Driving three 48-tooth left-handed planets from a servo motor, this pinion takes 4.2 N m continuously, 8 N m in an emergency and 386 N of thrust either way. In mm from the planets' motor-side face, toward the output: the planets run from 0 to 11, on centres 18.28 from the axis; a hub that turns with the pinion has a 10 H7 hole in its floor from −14.9 to −7.4, entered from the motor's side through a 19 mm bore; the motor's shaft ends at −16; and a 12 mm blind bore round the pinion ends at 12.25. The ratio, with a fixed ring of 108 teeth, is 10:1; normal module 0.6, pressure angle 20°, helix 10°, planet shift −0.4. Needed: 1,500 a year, for 20,000 hours in grease.

Ten to one against 108 ring teeth means 12 teeth here, right-handed. So few would be undercut without a shift of about 0.27; +0.4 clears that and matches the planets. The teeth overlap the planets by 0.25 mm at each end.

The tips are 9 mm across, so the pinion passes through the hub's 10 mm hole from the motor's side. Its shank follows, 0.03 mm oversize and 7.5 mm long, which holds about 20 N m by friction. A head 13 mm across and 0.6 thick stops it on the hub's floor and stays 0.5 mm clear of the motor's shaft.

Between shank and teeth the neck is 6.2 mm, just under the tooth roots, so the hob can run out. That is the weakest section: 171 MPa of shear at 8 N m. Radii of 1.25 mm at both ends keep the stress from peaking there.

I use 16MnCr5, turned, hobbed, case-hardened and ground on the shank, with the flanks honed outside. Plain flanks would crowd the load toward one end, as the pinion winds up by 0.005 mm at rated torque and the planets tilt by 0.01. The honing therefore tapers them: 0.015 mm off at the motor's end of the flank that leads anticlockwise as the motor sees it, where the two add, and 0.005 mm off at the output end of the other flank, where they oppose, each fading to nothing at the far end. That is too fine to draw, so the program shows the flanks plain and states the relief beside the tooth data, for the honing order.

CAD program (CadQuery, mm):

```python
"""Sun. It is pressed through the hub's floor up to its head. The neck lies just under the root, so that the hob runs out, and is rounded at both ends.

Stations (..._AT) are distances from the motor's face; the part's own z = 0 is at station 56, where the planets begin, and +Z points toward the output.
"""

import math
import cadquery as cq

BREAK = 0.3  # chamfer on the shank's leading edge and on the tooth tips at the output end
PRESS = 0.03  # u6 in H7
GAP = 0.5  # where two pieces must not touch
MODULE, PRESSURE_ANGLE, HELIX = 0.6, 20, 10
SUN_TEETH = 12
SHIFT = 0.4  # plus on the sun, minus on planets and ring
THINNING = 0.015  # of every tooth; planets are picked in sets for 0.03 in a mesh: with the play of needles and input bearing, 7.6 arcmin at the output
FACE_WIDTH = 11  # one axial pitch
OVERHANG = 0.25  # of sun and ring, beyond each side of the planets
CROSS_MODULE = MODULE / math.cos(math.radians(HELIX))
SUN_TIP_D = CROSS_MODULE * SUN_TEETH + 2 * MODULE * (1 + SHIFT)
MOTOR_SHAFT_LENGTH = 40
SHANK_D, SHANK_LENGTH, SUN_HEAD_D, SUN_HEAD, NECK_D, NECK_R = 10, 7.5, 13, 0.6, 6.2, 1.25
GEARS_AT = 56
SUN_HEAD_AT = MOTOR_SHAFT_LENGTH + GAP
SHANK_AT = SUN_HEAD_AT + SUN_HEAD
NECK_AT = SHANK_AT + SHANK_LENGTH
TEETH_AT = GEARS_AT - OVERHANG
TEETH_END_AT = GEARS_AT + FACE_WIDTH + OVERHANG


def polar(radius, degrees):
    return radius * math.cos(math.radians(degrees)), radius * math.sin(math.radians(degrees))


def lead(teeth):
    return math.pi * CROSS_MODULE * teeth / math.tan(math.radians(HELIX))


def half_tooth(teeth, shift, thinning, radius):
    """Half the angle that a tooth fills at a radius, in degrees; below the base circle the flank is radial."""
    pitch_r = CROSS_MODULE * teeth / 2
    slope = math.tan(math.radians(PRESSURE_ANGLE))
    cross_angle = math.atan(slope / math.cos(math.radians(HELIX)))
    roll = math.acos(min(pitch_r * math.cos(cross_angle) / radius, 1))
    thickness = CROSS_MODULE * (math.pi / 2 + 2 * shift * slope) - thinning
    return math.degrees(thickness / (2 * pitch_r) + math.tan(cross_angle) - cross_angle - math.tan(roll) + roll)


def gear_outline(workplane, teeth, shift, thinning, root_r, flank_r, tip_r):
    """A gear's cross section with a tooth on +X: involute from flank_r to tip_r, and a round root."""
    radii = [flank_r + (tip_r - flank_r) * k / 4 for k in range(5)]
    halves = [half_tooth(teeth, shift, thinning, r) for r in radii]
    pitch = 360 / teeth
    outline = workplane.moveTo(*polar(flank_r, -halves[0]))
    for middle in (pitch * k for k in range(teeth)):
        rising = [polar(r, middle - half) for r, half in zip(radii, halves)]
        falling = [polar(r, middle + half) for r, half in zip(radii, halves)][::-1]
        outline = (
            outline.spline(rising[1:], includeCurrent=True)
            .threePointArc(polar(tip_r, middle), falling[0])
            .spline(falling[1:], includeCurrent=True)
            .threePointArc(polar(root_r, middle + pitch / 2), polar(flank_r, middle + pitch - halves[0]))
        )
    return outline.close()


def hobbed_gaps(teeth, shift, hand, start, end):
    """What the hob takes from a blank; hand 1 is right."""
    pitch_r = CROSS_MODULE * teeth / 2
    root_r, tip_r = pitch_r + MODULE * (shift - 1.25), pitch_r + MODULE * (shift + 1)
    rate = hand * 360 / lead(teeth)
    blank = (
        cq.Workplane("XY", origin=(0, 0, start))
        .transformed(rotate=(0, 0, rate * start))
        .circle(tip_r + MODULE)
    )
    gaps = gear_outline(blank, teeth, shift, THINNING, root_r, root_r + 0.35 * MODULE, tip_r + 0.1 * MODULE)
    return gaps.twistExtrude(end - start, rate * (end - start))


sun_blank = (
    cq.Workplane("XY", origin=(0, 0, SUN_HEAD_AT - GEARS_AT))
    .circle(SUN_HEAD_D / 2)
    .extrude(SUN_HEAD)
    .faces(">Z")
    .workplane()
    .circle((SHANK_D + PRESS) / 2)
    .extrude(SHANK_LENGTH)
    .faces(">Z")
    .edges()
    .chamfer(BREAK)
    .faces(">Z")
    .workplane()
    .circle(NECK_D / 2)
    .extrude(TEETH_AT - NECK_AT)
    .faces(">Z")
    .workplane()
    .circle(SUN_TIP_D / 2)
    .extrude(TEETH_END_AT - TEETH_AT)
    .faces(">Z")
    .edges()
    .chamfer(BREAK)
    .edges("%CIRCLE")
    .edges(cq.selectors.RadiusNthSelector(0))
    .fillet(NECK_R)
)

gaps = hobbed_gaps(SUN_TEETH, SHIFT, 1, -OVERHANG - NECK_R, FACE_WIDTH + OVERHANG + GAP)

result = sun_blank.cut(gaps)
```
